We need 1,500 a year of the outermost fixed electrode for a variable vacuum capacitor, a cylinder that faces a moving one without touching it. Its datum is the base plate's flat top, where an 11.94 mm spigot centres it; the next fixed electrode, 64.4 mm across, rests inside it on a flat 0.4 mm above the datum, and a ceramic tube of 74.3 mm bore surrounds it from 14.5 mm above the datum. The moving cylinder, 66.6 mm outside, comes down to 5 mm above the datum and must then overlap this part by 15.5 mm at a 0.7 mm gap, of which this part's own errors may take 0.11 mm; the gap sees 7.5 kV peak and the part carries the full 65 A RMS at 13.56 MHz over its surface, in high vacuum after a 400 °C bake.

A 0.7 mm gap around a 66.6 mm cylinder sets the bore at 68 mm, and 15.5 mm of overlap from 5 mm up puts the rim 20.5 mm above the base plate. I draw and iron this cup from an OFHC copper disc of about 100 mm. That is a draw ratio of about 1.5, so one stroke does it, and far less copper is wasted than in turning it from solid.

The floor is 0.4 mm thick, as the next electrode's height asks, and the wall is the same. Current at 13.56 MHz runs within about 0.02 mm of the surface, so a thicker wall would carry no more.

The inside corner is 0.8 mm, twice the wall, for drawing. It leaves a 66.4 mm flat, so the 64.4 mm neighbour sits down fully. A 12 mm centre hole leaves 0.06 mm on the spigot for braze filler.

The field is 7.5 / 0.7 = 10.7 kV/mm, so the rim's edges are rounded to 0.15 mm. A bore within ±0.1 mm and run-out of 0.12 mm take 0.05 + 0.06 = 0.11 mm of the gap.

CAD program (CadQuery, mm):

```python
"""Fixed can 1, rim up. Z = 0 is the top of its floor, 0.4 mm above the base plate's flat top."""

import cadquery as cq

BASE_T = 3.5
CANS, CAN_BORE, CAN_T, CAN_BEND, GAP = 8, 68, 0.4, 0.8, 0.7  # cans to a set
CAN_RIM_R = 0.15  # no sharp edge in the field
OVERLAP = 15.5
END_GAP = 1.8
NEST_H = CANS * CAN_T
SPIGOT_D = 12
FIXED_RIM = BASE_T + NEST_H + END_GAP + OVERLAP


def can_size(number, moving):
    """Bore and inside depth of a can; number 1 is the outermost of its set. The rims of a set lie level."""
    return CAN_BORE - 2 * (CAN_T + GAP) * (2 * (number - 1) + moving), FIXED_RIM - BASE_T - number * CAN_T


def can(bore, depth):
    return (
        cq.Workplane("XY", origin=(0, 0, -CAN_T))
        .circle(bore / 2 + CAN_T)
        .extrude(depth + CAN_T)
        .faces("<Z")
        .edges()
        .fillet(CAN_BEND + CAN_T)
        .faces(">Z")
        .shell(-CAN_T)
        .faces(">Z")
        .edges()
        .fillet(CAN_RIM_R)
        .faces(">Z")
        .workplane(origin=(0, 0, 0))
        .hole(SPIGOT_D)
    )


number = 1

result = can(*can_size(number, moving=False))
```
